Two side plates of a wafer frame rack need tying together at their feet. A bridge at the top already fixes their spacing, with the inner faces 184.2 mm either side of the centre, and the tie must not force them to another width.

Each plate has a pocket in its underside, 18.4 mm wide, running 8.5 mm outward from the inner face, with 2.5 mm radii where its sides meet the roof. Its roof is 8.5 mm above the table. An M3 thread goes up from the roof, 188.2 mm from the centre; the screw heads are 5.5 mm across and 3 mm high. Nothing may touch the table between the feet. The rack is carried and set down in a cleanroom, and the tie sees only small side loads. Quantity: 3,000 a year.

The side loads are small, so a straight solid bar is enough: 6063-T6, 18 × 8 mm, extruded with 3 mm edge radii, sawn, milled to length, drilled and anodised. Stock flat bar has square edges, which would foul the pockets' corners, so the bar needs a die of its own, though a simple one. No bending is needed.

The pockets' far ends are 385.4 mm apart. At 385 mm the bar has 0.2 mm free at each end, so the bridge alone decides the width. It has 0.2 mm at each side too. Its 3 mm edge radii clear the pockets' 2.5 mm corners.

Screwed against the pocket roofs, the 8 mm bar stays 0.5 mm above the table. Counterbores 6.5 mm wide and 3.5 mm deep sink the heads another 0.5 mm and leave 4.5 mm of metal under them.

CAD program (build123d, mm):

```python
"""Cross bar. z = 0 is its underside, 0.5 above the table."""

from build123d import *

WIDTH = 394.4
PLATE_T = 13
INNER = WIDTH / 2 - PLATE_T
HANDS = LEFT, RIGHT = 1, -1
M3_CLEAR = 3.4
M3_BORE = 6.5
M3_SINK = 3.5
BAR_W = 18
BAR_H = 8
BAR_R = 3
POCKET_DEPTH = 8.5
BAR_L = 2 * (INNER + POCKET_DEPTH - 0.2)  # the bridge alone sets the width
BAR_SCREW_Y = 4
ON_BASE = (Align.CENTER, Align.MIN)

with BuildPart() as bar:
    with BuildSketch(Plane.XZ):
        RectangleRounded(BAR_W, BAR_H, BAR_R, align=ON_BASE)
    extrude(amount=BAR_L / 2, both=True)
    with Locations([Plane((0, hand * (INNER + BAR_SCREW_Y), 0), z_dir=(0, 0, -1)) for hand in HANDS]):
        CounterBoreHole(M3_CLEAR / 2, M3_BORE / 2, M3_SINK)

result = bar.part
```
